- Locks a tilting spray-lance clamp at one of three angles, by hand, on a drone.
- Clamp: 27.8 mm wide, between fork cheeks 28 mm apart. Its side has three holes, 4.5 mm across and 4.5 mm deep, 26 mm from the pivot, at -15°, 0° and +15°.
- Distances run outward from the clamp's side. The fork has an M8 thread from 0.1 to 7.9 mm, then a recess of 8.6 mm bore to its outer face at 11.1 mm.
- The lance's weight turns the clamp with 3.5 N·m, and 7 N·m in a hard landing.
- When backed off it must free the clamp, yet stay in the fork. It must not shake loose. A 6 x 1.5 mm O-ring is available.
- Wet use; 200 a year.

At 26 mm from the pivot, 7 N·m is 270 N across the point. A 4.4 mm point takes that at 18 MPa in shear, so wear matters more than strength. I turn the screw from 420 stainless, which is hard enough and resists rust.

The point is 3.5 mm long and enters the hole with 0.1 mm of play. Behind it, the end of the M8 thread forms a shoulder that presses on the clamp's side and pushes it against the far cheek. That takes up the 0.2 mm between the cheeks and steadies the lance.

For the shoulder to do this, the head must not land first. The body is 12.1 mm long, so the 15 mm knob stops about 0.9 mm off the fork.

Backing off by 4 mm, a little over three turns, draws the point clear and leaves about 3 mm of full thread engaged. A groove of 6.2 mm diameter under the head holds the O-ring. The recess squeezes it by 20%, and its drag stops the screw from turning in flight.

On a smooth rim wet fingers would slip, so the knob has a straight knurl of 0.8 mm pitch over its full 5 mm. Its 59 grooves are 0.35 mm deep.

The part in CadQuery (millimetres):

```python
"""Index screw. Its point enters one of the clamp's three holes, and its shoulder presses the clamp against the far cheek.

z points outward from the knob's underside; with the screw locked, the clamp's side lies at z = -12.1.
"""

import cadquery as cq

LEAD_IN = 0.5
CRADLE = (62, 27.8, 22)
CHEEK_T = 6
CHEEK_PLAY = 0.2
PITCH_W = CRADLE[1] + CHEEK_PLAY + 2 * CHEEK_T
INDEX_POINT = (4.4, 3.5)
INDEX_KNOB = (15, 5)
INDEX_BOSS = (16, 5)
INDEX_M = 8
INDEX_LIFT = 1
INDEX_RELIEF = (6.2, -3.2, 2)
INDEX_KNURL = (59, 0.35)  # number and depth of the grooves: a straight knurl of 0.8 mm pitch


def turned(points):
    """The half section through (radius, length) points, revolved about Z."""
    return cq.Workplane("XZ").polyline(points).close().revolve(360, (0, 0, 0), (0, 1, 0))


def groove(d, start, width, outside):
    return [(d / 2, start), (outside / 2, start), (outside / 2, start + width), (d / 2, start + width)]


BOSS_Y = PITCH_W / 2 + INDEX_BOSS[1]
INDEX_THREAD = BOSS_Y - CRADLE[1] / 2 + INDEX_LIFT
INDEX_TIP = -INDEX_THREAD - INDEX_POINT[1]
INDEX_PROFILE = [(0, INDEX_TIP), (INDEX_POINT[0] / 2 - LEAD_IN, INDEX_TIP), (INDEX_POINT[0] / 2, INDEX_TIP + 1), (INDEX_POINT[0] / 2, -INDEX_THREAD), (INDEX_M / 2 - 0.8, -INDEX_THREAD), (INDEX_M / 2, 0.8 - INDEX_THREAD),
                 (INDEX_M / 2, 0), (INDEX_KNOB[0] / 2, 0), (INDEX_KNOB[0] / 2, INDEX_KNOB[1]), (0, INDEX_KNOB[1])]

knurl = (
    cq.Workplane("XY")
    .polarArray(INDEX_KNOB[0] / 2, 0, 360, INDEX_KNURL[0])
    .polygon(4, 2 * INDEX_KNURL[1])  # a square on its corner, which cuts a 90 degree groove
    .extrude(INDEX_KNOB[1])
)

screw = turned(INDEX_PROFILE).cut(turned(groove(*INDEX_RELIEF, INDEX_M + 1))).cut(knurl)

result = screw
```
